We need the face of a toy's two-stick controller. Datum: midway between the sticks on the seam with the rear half; z toward the thumbs, y toward the aerial.

- Rear half: outline 130 x 99 mm with a lip 1.5 mm high, set in 1.05 mm; screws at (±21.5, 18.6), (±51, -48).
- Circuit board: top at z = 0; screws at (±11.5, 12.5), (±45.3, -5.5). All screws are 2.2 mm, 4.9 mm deep.
- Sticks: pivots at (±29.2, 0, 6.3), domes of 13.1 mm radius, 4.5 mm stems tilting 25°.
- Four trim rockers: 45° arcs 3.8 mm wide, 20.6 mm from the stick axes, at 190° and -61° (right; left mirrored), on 1.6 mm eyes from z = 11 to 13. On all four, the eye lies 26.2 mm out from the stick axis along the arc's middle, and 7 mm clockwise from there.
- Power slider: plate 15.6 x 8 mm at (0, -18.3), travel 4 mm, underside at z = 14.75; a 6.8 x 5.8 mm stem under its middle goes down to the switch.
- Lamp: 3 mm, at (0, -8.6).
- Badge: 19.5 x 5.6 mm at (0, 22.3).
- Aerial neck: 6.4 mm at y = 28.3, z = 0.
- 1.5 m drops; no slides; 200,000 yearly.

Every control comes through the face along z, so the shell is moulded ABS that parts at the seam, with all openings along the pull. The wall is 1.8 mm for drops.

Each stick has a 19 mm square window with rounded corners in a raised, dished ring. The window is narrower than the dome, which keeps the stick captive.

Eight bosses of 4.6 mm have 1.76 mm pilot holes, 0.8 of the thread. The two at (±45.3, -5.5) stand under the edge of the stick rings' hollows, so they fill that edge up to z = 17, where the hollows have narrowed clear of them. Ending at z = 16, level with the face, they would leave an undercut 0.4 mm deep over each that the core cannot leave without a slide. The rockers hang on hexagon pegs, 1.8 mm over the corners, which crush into their 1.6 mm eyes and need no screws.

The slider runs in a 20.4 x 8.8 mm pocket, which gives the plate its 4 mm travel and 0.4 mm play on each side. The lamp looks out of a 4 mm high boss. The badge lies in a shallow pocket. A rebate inside the rim takes the rear half's lip with 0.1 mm to spare. Half the aerial's 6.6 mm hole lies in the rim.

The model, in build123d:

```python
"""Front shell. Here z counts from the back of the case, 19 mm below the seam."""

import math
from functools import cache
from itertools import accumulate
from build123d import *

UP = (Align.CENTER, Align.CENTER, Align.MIN)
DRAFT = 1  # degrees, on the feet of the rockers' pegs
PINCH = 0.2  # interference of crush ribs and hexagon pegs: twice the tolerance of a moulding
CASE_WALL, CASE_SEAM, FACE, CASE_DRAFT = 1.8, 19, 35, 1.5
SEAM_LINE = [(0, 27), (15, 26.5), (28, 24.5), (39, 19.5), (46.5, 11.5), (50.5, 3), (54.5, -8), (59.5, -25), (63.5, -42), (65, -54.5),
             (63, -64.5), (58.5, -69.5), (52.5, -70.5), (45, -67), (38, -58.5), (32.5, -47), (26, -36.5), (18.5, -29.5), (10, -28), (0, -28.5)]
FACE_LINE = [(0, 24.5), (15, 24), (27, 22), (37.5, 17.5), (44.5, 10), (48, 2), (51.5, -9), (55, -25), (57.5, -41), (58.5, -52),
             (57.5, -59), (55.5, -61.5), (53, -62), (48.5, -59), (43.5, -52), (37.5, -41.5), (30, -31.5), (20, -25.5), (10, -24), (0, -24)]
BACK_LINE = [(0, 20), (14, 19.5), (25, 17.5), (34, 14), (40, 8), (43.5, 1), (47, -9), (51, -25), (54, -40), (55.5, -48.5),
             (55.5, -53.5), (54.5, -55.5), (52.5, -56), (50, -54), (46.5, -48.5), (41, -39), (32.5, -30), (20.5, -25), (10, -25.5), (0, -26.5)]
SHOULDER = [(0, 0), (0.28, 0.04), (0.53, 0.15), (0.73, 0.32), (0.88, 0.54), (0.965, 0.77), (1, 1)]  # share of the height, share of the way in
LIP_H, LIP_W, LIP_GAP = 1.5, 0.85, 0.1
STICK_X = 29.2
PANEL_LINE = [(29.2, 18), (38, 15), (45.5, 5.5), (50.5, -11.5), (54.5, -33.5), (56.5, -52), (55.8, -58.3), (53.3, -60), (48.5, -56.5), (41, -43), (32.5, -28),
              (23.7, -19), (14.9, -10.6), (11.3, 0), (16.5, 12.7)]
PANEL_H = 0.7
RING_R, RING_TOP_R, RING_H, WINDOW_W, WINDOW_CORNER = 16.8, 14.6, 3.2, 19, 5.5
CONSOLE_Y = 28.3
CONSOLE_W = 30.6
CONSOLE_H = 1.4
CONSOLE_LINE = [(15.3, 23), (14, 16.5), (10.2, 10), (6.6, 4), (5, -3), (3.8, -13)]
RIDGE_LINE = [(12.1, 21), (11, 13.5), (5.8, 8.3), (3, 1), (1.9, -7)]
RIDGE_Y, RIDGE_H, RIDGE_SLOPE = 26.9, 3.4, 5
BADGE_W = 19.5
BADGE_H = 5.6
BADGE_Y = 22.3
BADGE_Z = FACE + 1.8
PILOT_Y, PILOT_BOSS_D, PILOT_BOSS_H, PILOT_D = -8.6, 6, 4, 3
SLIDER_Y = -18.3
SLIDER_L = 15.6
SLIDER_W = 8
SLIDER_TRAVEL = 4
SLIDER_Z = FACE - 1.4
TRIM_R = 20.6
TRIM_W = 3.8
TRIM_ARC = 45
TRIM_ANGLES = (190, -61)
TRIM_PLAY = 0.3
TRIM_EYE_AT = (26.2, -7)
TRIM_EYE_H = 2
TRIM_PEG_D = 1.6
AERIAL_NECK_D = 6.6
CASE_SCREW_D = 2.2
CASE_BOSS_D = 4.6
CASE_SCREWS = [(s * x, y) for x, y in ((21.5, 18.6), (51, -48)) for s in (-1, 1)]
BOARD_SCREWS = [(s * x, y) for x, y in ((11.5, 12.5), (45.3, -5.5)) for s in (-1, 1)]
KEY_H = 11
SWITCH_LEVER = (4, 3, 4)
SLIDER_SOCKET_WALL, SLIDER_PLAY = 1.4, 0.4
TRIM_Z = CASE_SEAM + KEY_H
TRIMS = [((side * STICK_X, 0), angle if side > 0 else 180 - angle) for side in (-1, 1) for angle in TRIM_ANGLES]


def tan(degrees):
    return math.tan(math.radians(degrees))


def polar(radius, degrees):
    return radius * math.cos(math.radians(degrees)), radius * math.sin(math.radians(degrees))


@cache
def peg(d, height, draft=DRAFT):
    """A drafted round post of diameter d at z = 0 that narrows toward height, up or down."""
    with BuildPart() as post:
        with BuildSketch():
            Circle(d / 2)
        extrude(amount=height, taper=draft)
    return post.part


@cache
def crush_peg(bore, height):
    """A hexagon peg with a lead-in, whose corners crush in a round bore."""
    with BuildPart() as post:
        with BuildSketch():
            RegularPolygon((bore + PINCH) / 2, 6)
        extrude(amount=height)
        chamfer(post.faces().sort_by(Axis.Z)[-1].edges(), 0.25)
    return post.part


def turned(points, arc=360):
    """An (r, z) outline turned about z, evenly to both sides of +x."""
    with BuildPart() as ring:
        with BuildSketch(Plane.XZ.rotated((0, 0, -arc / 2 if arc < 360 else 0))):
            Polygon(*points, align=None)
        revolve(axis=Axis.Z, revolution_arc=arc)
    return ring.part


def both_sides(half):
    """A half outline that starts and ends on x = 0, made whole; it runs clockwise."""
    return [*half, *[(-x, y) for x, y in half[-2:0:-1]]]


def case_line(flat, share, inset):
    """The case's outline, that share of the way from the seam to a flat, moved inward."""
    seam = [Vector(p) for p in both_sides(SEAM_LINE)]
    line = [a + (Vector(b) - a) * share for a, b in zip(seam, both_sides(flat))]
    inward = [((line[(k + 1) % len(line)] - p).normalized() + (p - line[k - 1]).normalized()).normalized().rotate(Axis.Z, -90) for k, p in enumerate(line)]
    run = [0, *accumulate((b - a).length for a, b in zip(seam, seam[1:] + seam[:1]))]
    return Face(Wire([Edge.make_spline([p + n * inset for p, n in zip(line, inward)], periodic=True, parameters=run)]))


@cache
def case_half(front, inset=0.0):
    """One half of the case, lofted from the seam to its flat; with an inset, the room in it."""
    flat, height = (FACE_LINE, FACE - CASE_SEAM - inset) if front else (BACK_LINE, inset - CASE_SEAM)
    with BuildPart() as half:
        for rise, share in SHOULDER:
            with BuildSketch(Plane.XY.offset(CASE_SEAM + rise * height)):
                add(case_line(flat, share, inset * (1 - 0.75 * share) + abs(rise * height) * tan(CASE_DRAFT)))
        loft()
    return half.part


def lip_plug(inset, height):
    """The seam's outline, moved inward and raised: the lip, its rebate and the room inside it."""
    with BuildPart() as plug:
        with BuildSketch(Plane.XY.offset(CASE_SEAM)):
            add(case_line(FACE_LINE, 0, inset))
        extrude(amount=height)
    return plug.part


def tier(line, top_y, low, high, lean):
    """A raised field in the middle of the face, straight at its top end and curved down its sides."""
    with BuildPart() as field:
        for z, step in ((low, 0), (high, lean)):
            side = [(x - step, y) for x, y in line[:-1]] + [(line[-1][0] - step, line[-1][1] + step)]
            with BuildSketch(Plane.XY.offset(z)):
                with BuildLine():
                    for way in (1, -1):
                        curve = Spline([(way * x, y) for x, y in side], tangents=[(0, -1), (-0.1 * way, -1)])
                        Polyline((0, top_y - step), (way * side[0][0], top_y - step), curve @ 0)
                        Line(curve @ 1, (0, side[-1][1]))
                make_face()
        loft(ruled=True)
    return field.part


def console_block(height, inset=0.0):
    """The square shoulder at the top edge, from the seam up or down, which holds the aerial."""
    with BuildPart() as block:
        with BuildSketch(Plane.XY.offset(CASE_SEAM)):
            with Locations((0, CONSOLE_Y - inset)):
                Rectangle(CONSOLE_W + 1 - 2 * inset, 11.5 - 2 * inset, align=(Align.CENTER, Align.MAX))
        extrude(amount=height, taper=CASE_DRAFT)
        if not inset:
            fillet(block.edges().filter_by(lambda e: abs(e.center().Z - CASE_SEAM) > 1), 1.2)
    return block.part


def trim_plan(grow=0.0):
    """A rocker's arc about its stick, its middle on +x."""
    with BuildSketch() as plan:
        Circle(TRIM_R + TRIM_W / 2 + grow)
        Circle(TRIM_R - TRIM_W / 2 - grow, mode=Mode.SUBTRACT)
        half = TRIM_ARC / 2 + math.degrees((1.5 * grow if grow > 0 else grow) / TRIM_R)
        Polygon((0, 0), polar(2 * TRIM_R, -half), polar(2 * TRIM_R, half), align=None, mode=Mode.INTERSECT)
        fillet(plan.vertices(), max(0.6 + grow, 0.3))
    return plan.sketch


def trim_prism(grow, low, high, lean):
    with BuildPart() as prism:
        for z, step in ((low, 0), (high, lean)):
            with BuildSketch(Plane.XY.offset(z)):
                add(trim_plan(grow - step))
        loft(ruled=True)
    return prism.part


@cache
def stick_ring(inset=0.0):
    """The raised, dished ring round a stick; with an inset, the hollow under it."""
    top = FACE + RING_H - inset
    with BuildPart() as ring:
        with BuildSketch(Plane.XZ) as side:
            Polygon((0, FACE - 0.3 - inset), (RING_R - 0.8 * inset, FACE - 0.3 - inset), (RING_R - 0.8 * inset - 0.1, FACE + 1 - inset),
                    (RING_TOP_R + 0.4 - 0.5 * inset, top), (RING_TOP_R - 1, top), (WINDOW_W / 2 - 1, top - 1.4), (0, top - 1.4), align=None)
            fillet(side.vertices().group_by(Axis.Y)[-1], 0.5 if inset else 1.2)
        revolve(axis=Axis.Z)
    return ring.part


def screw_pilot(depth):
    """A cored pilot hole of 0.8 d with its lead-in, from z = 0 up."""
    r = 0.4 * CASE_SCREW_D
    return turned([(0, 0), (r + 0.3, 0), (r, 0.5), (r - 0.01 * depth, depth), (0, depth)])


@cache
def make_front_shell():
    under = FACE - CASE_WALL
    with BuildPart() as room:
        add(case_half(True, CASE_WALL))
        add(lip_plug(CASE_WALL - LIP_W - LIP_GAP + 0.1, LIP_H + LIP_GAP))
        add(console_block(FACE + CONSOLE_H - CASE_WALL - CASE_SEAM, CASE_WALL))
        add(tier(RIDGE_LINE, CONSOLE_Y - 4, under - 0.5, FACE - 0.1, 0.3))
        with GridLocations(2 * STICK_X, 0, 2, 1):
            add(stick_ring(CASE_WALL - 0.1))
        with Locations((0, SLIDER_Y, SLIDER_Z - 1.5)):
            Box(SLIDER_L + SLIDER_TRAVEL + 3.6, SLIDER_W + 3.6, 3, align=UP, mode=Mode.SUBTRACT)
        # screw bosses, which run up past the edge of the rings' hollows to leave no undercut, and the rockers' pegs
        with Locations([(x, y, CASE_SEAM) for x, y in CASE_SCREWS + BOARD_SCREWS]):
            add(peg(CASE_BOSS_D, FACE - CASE_SEAM + 1, -0.7), mode=Mode.SUBTRACT)
        for at, angle in TRIMS:
            with Locations(Location(at, angle) * Pos(*TRIM_EYE_AT, TRIM_Z + TRIM_EYE_H)):
                add(peg(2 * TRIM_PEG_D, 4, -DRAFT), mode=Mode.SUBTRACT)
                add(crush_peg(TRIM_PEG_D, TRIM_EYE_H + 0.4), rotation=(180, 0, 0), mode=Mode.SUBTRACT)
    with BuildPart() as ridge:
        add(tier(RIDGE_LINE, RIDGE_Y, FACE + 0.5, FACE + RIDGE_H + 0.2, 0.7))
        with BuildSketch(Plane.XZ):
            eave = FACE + RIDGE_H - CONSOLE_W * tan(RIDGE_SLOPE)
            Polygon((-CONSOLE_W, FACE), (CONSOLE_W, FACE), (CONSOLE_W, eave), (0, FACE + RIDGE_H), (-CONSOLE_W, eave), align=None)
        extrude(amount=CONSOLE_Y, both=True, mode=Mode.INTERSECT)
    with BuildPart() as shell:
        add(case_half(True))
        with BuildSketch(Plane.XY.offset(FACE + PANEL_H)):
            with BuildLine():
                Spline(PANEL_LINE, periodic=True)
            make_face()
            mirror(about=Plane.YZ)
        extrude(amount=PANEL_H + 1, dir=(0, 0, -1))
        with GridLocations(2 * STICK_X, 0, 2, 1):
            add(stick_ring())
        add(console_block(FACE + CONSOLE_H - CASE_SEAM - 0.05))
        add(tier(CONSOLE_LINE, CONSOLE_Y - 2, FACE - 1, FACE + CONSOLE_H, 0.6))
        add(ridge.part)
        with Locations((0, PILOT_Y, FACE)):
            add(turned([(0, 0), (PILOT_BOSS_D / 2, 0), (PILOT_BOSS_D / 2 - 0.2, PILOT_BOSS_H - 0.5), (PILOT_BOSS_D / 2 - 0.7, PILOT_BOSS_H),
                        (0, PILOT_BOSS_H)]))
        add(room.part, mode=Mode.SUBTRACT)
        # the badge's pocket and the step below it
        with BuildSketch(Plane.XY.offset(BADGE_Z)):
            with Locations((0, BADGE_Y)):
                RectangleRounded(BADGE_W + 0.4, BADGE_H + 0.4, 0.8)
        extrude(amount=3, taper=-10, mode=Mode.SUBTRACT)
        with BuildSketch(Plane.XY.offset(BADGE_Z + 0.45)):
            Polygon((-9, 18.3), (-9, 16.2), (0, 15.4), (9, 16.2), (9, 18.3), align=None)
        extrude(amount=3, mode=Mode.SUBTRACT)
        # openings for sticks, rockers, slider, lamp and aerial
        with BuildSketch(Plane.XY.offset(under)):
            with GridLocations(2 * STICK_X, 0, 2, 1):
                RectangleRounded(WINDOW_W, WINDOW_W, WINDOW_CORNER)
        extrude(amount=RING_H + CASE_WALL + 1, mode=Mode.SUBTRACT)
        with Locations([Location(at, angle) for at, angle in TRIMS]):
            add(trim_prism(TRIM_PLAY, under - 0.5, FACE + 3, 0), mode=Mode.SUBTRACT)
        with BuildSketch(Plane.XY.offset(SLIDER_Z)):
            with Locations((0, SLIDER_Y)):
                RectangleRounded(SLIDER_L + SLIDER_TRAVEL + 2 * SLIDER_PLAY, SLIDER_W + 2 * SLIDER_PLAY, 1.2)
        extrude(amount=2, taper=-3, mode=Mode.SUBTRACT)
        with Locations((0, SLIDER_Y, SLIDER_Z)):
            rim = 2 * (SLIDER_SOCKET_WALL + SLIDER_PLAY)
            Box(SWITCH_LEVER[0] + SLIDER_TRAVEL + rim, SWITCH_LEVER[1] + rim, 4, mode=Mode.SUBTRACT)
        with Locations((0, PILOT_Y, FACE)):
            add(turned([(0, -3), (PILOT_D / 2 + 0.65, -3), (PILOT_D / 2 + 0.55, 1), (PILOT_D / 2 + 0.15, 1), (PILOT_D / 2 + 0.1, 5), (0, 5)]),
                mode=Mode.SUBTRACT)
        with Locations((0, CONSOLE_Y, CASE_SEAM)):
            Cylinder(AERIAL_NECK_D / 2, 6, rotation=(90, 0, 0), mode=Mode.SUBTRACT)
        with Locations([(x, y, CASE_SEAM) for x, y in CASE_SCREWS + BOARD_SCREWS]):
            add(screw_pilot(under - CASE_SEAM - 1), mode=Mode.SUBTRACT)
    return shell.part


result = make_front_shell()
```
